This hub carries the drive sprocket of a small tracked machine on its shaft. All z values run outward from the hull's side.

- Shaft: 35 mm diameter, ending at z 122, with an M12 thread in its end. A 50 mm washer, bedded on flange sealant, clamps the hub there.
- Key: 10 mm wide, 45 long, centred at z 96, standing 3 mm out of the shaft.
- The hub bears on a ball bearing's inner ring at z 67. That ring is 46.8 mm across; the outer one starts at 47.
- A 55 mm shaft seal at z 75 to 83 runs on it. The bearing housing ends at z 83.
- Sprocket: inner face at z 100, 20 mm thick, bore 60.4, six 11 mm holes on an 86 mm circle.
- Load: 320 N·m in a full brake stop, and up to 8.6 kN of track pull when a stone is caught.
- Mud and water; 100 a year.

Torque, sealing and centring all need round faces true to one bore, so the hub is turned from C45 bar, broached for the key, hardened where the seal runs, zinc-plated, and last ground on that face.

From the inside outward:
- A 46 mm nose, 2 mm long, touches only the bearing's inner ring.
- A 55 mm neck gives the seal its running face; a long chamfer on its edge leads the lip on (see below).
- A 110 × 12 mm flange starts at z 88, 5 mm clear of the housing, and has six M10 threads.
- A 60 mm pilot centres the sprocket.

The hub ends at z 123, 1 mm past the shaft, so the washer clamps hub and not shaft. The sealant under it keeps water out of the keyway, which would lead it past the seal to the bearing.

At 320 N·m the key pushes with 320,000 / 17.5 = 18.3 kN. Over 3 mm of height and 35 mm of straight length that is 174 MPa, which C45 bears. The neck keeps 6.7 mm of steel above the keyway all along the key, which starts at z 73.5, past the neck's chamfer.

The seal asks two things of the neck:
- A 55 mm seal needs a chamfer that starts at about 51 mm; a plain 0.5 mm one would start at 54, and its edge could fold or cut the lip. So the chamfer is 2 mm deep and 3.5 mm long, about 30° to the axis, and free of burrs. It ends at z 72.5, short of the seal.
- Soft, zinc-plated steel wears to a groove under a muddy lip. So the running face, from the chamfer to z 85, is induction-hardened to 55 HRC, 1 to 2 mm deep, which leaves the steel next to the keyway tough. After plating, the hub is baked, so that hydrogen from the bath can't crack the hard skin, and the face is plunge-ground to 55 mm and Ra 0.2 to 0.8 µm, free of zinc. Bare steel rusts, so the face is greased before the hub goes into the seal.

The model, in build123d:

```python
"""Sprocket hub."""

import math
from build123d import *

LEAD_IN = 0.5


def sin(degrees):
    return math.sin(math.radians(degrees))


def cos(degrees):
    return math.cos(math.radians(degrees))


def grid(xs, ys):
    return [(x, y) for x in xs for y in ys]


def bolt_circle(diameter, count, start=0):
    return [(diameter / 2 * cos(start + 360 * k / count), diameter / 2 * sin(start + 360 * k / count)) for k in range(count)]


TRACK_X = 870 / 2
HULL_X = 325
DRIVE_BEARING = (35, 72, 17)  # 6207 C3: tight on the shaft (m5), a slide fit in the housing (H7)
HUB_BORE = DRIVE_BEARING[0] + 0.03
HUB_KEYWAY = DRIVE_BEARING[0] / 2 + 3.3
BEARING_ZS = (5, 50)  # along the shaft, from the hull's side
CIRCLIP_Z = BEARING_ZS[1] + DRIVE_BEARING[2]
SEAL = (55, 72, 8)  # runs on the neck, which is hardened to 55 HRC there, and ground after plating
SEAL_LEAD_IN = (2, 3.5)  # depth and length of the neck's chamfer, which leads the seal's lip on
HUB_NOSE = (46, 2)
SHAFT_TO = 122
HUB_KEY = (10, 8, 45, 5)
SPROCKET_T = 20
SPROCKET_Z = TRACK_X - HULL_X - SPROCKET_T / 2
HUB_FLANGE, HUB_FLANGE_T, HUB_PILOT, HUB_END = 110, 12, 60, SHAFT_TO + 1
HUB_FLANGE_Z = SPROCKET_Z - HUB_FLANGE_T
SPROCKET_BOLTS = bolt_circle(86, 6)


def outline(points, plane=Plane.XY, radius=0):
    with BuildSketch(plane) as sketch:
        Polygon(*points, align=None)
        if radius:
            fillet(sketch.vertices(), radius)
    return sketch.sketch


def steps(z, *rows, plane=Plane.XZ):
    """Half section of a turned shape: from height z upward, one (diameter, length) a step."""
    points = [(0, z)]
    for d, length in rows:
        points += [(d / 2, z), (d / 2, z + length)]
        z += length
    return outline(points + [(0, z)], plane)


def rims(builder, *circles):
    """The round edges at these (diameter, height)."""
    return [e for e in builder.edges().filter_by(GeomType.CIRCLE) if any(abs(2 * e.radius - d) < 0.01 and (e.arc_center - Vector(0, 0, z)).length < 0.01 for d, z in circles)]


def keyed_bore(diameter, width, top, plane=Plane.XY):
    """A bore with a keyway toward +x."""
    with BuildSketch(plane) as sketch:
        Circle(diameter / 2)
        Rectangle(top, width, align=(Align.MIN, Align.CENTER))
    return sketch.sketch


with BuildPart() as hub:
    revolve(steps(CIRCLIP_Z, HUB_NOSE, (SEAL[0], HUB_FLANGE_Z - CIRCLIP_Z - HUB_NOSE[1]), (HUB_FLANGE, HUB_FLANGE_T), (HUB_PILOT, HUB_END - SPROCKET_Z)))
    neck_r, neck_z = SEAL[0] / 2, CIRCLIP_Z + HUB_NOSE[1]
    revolve(outline([(neck_r - SEAL_LEAD_IN[0], neck_z), (neck_r, neck_z), (neck_r, neck_z + SEAL_LEAD_IN[1])], Plane.XZ), mode=Mode.SUBTRACT)
    Hole(HUB_BORE / 2)
    chamfer(rims(hub, (HUB_PILOT, HUB_END), *grid([HUB_FLANGE], (HUB_FLANGE_Z, SPROCKET_Z)), *grid([HUB_BORE], (CIRCLIP_Z, HUB_END))), LEAD_IN)
    extrude(keyed_bore(HUB_BORE - 1, HUB_KEY[0], HUB_KEYWAY), amount=HUB_END, mode=Mode.SUBTRACT)
    with Locations(*SPROCKET_BOLTS):
        Hole(10 / 2)  # M10

result = hub.part
```
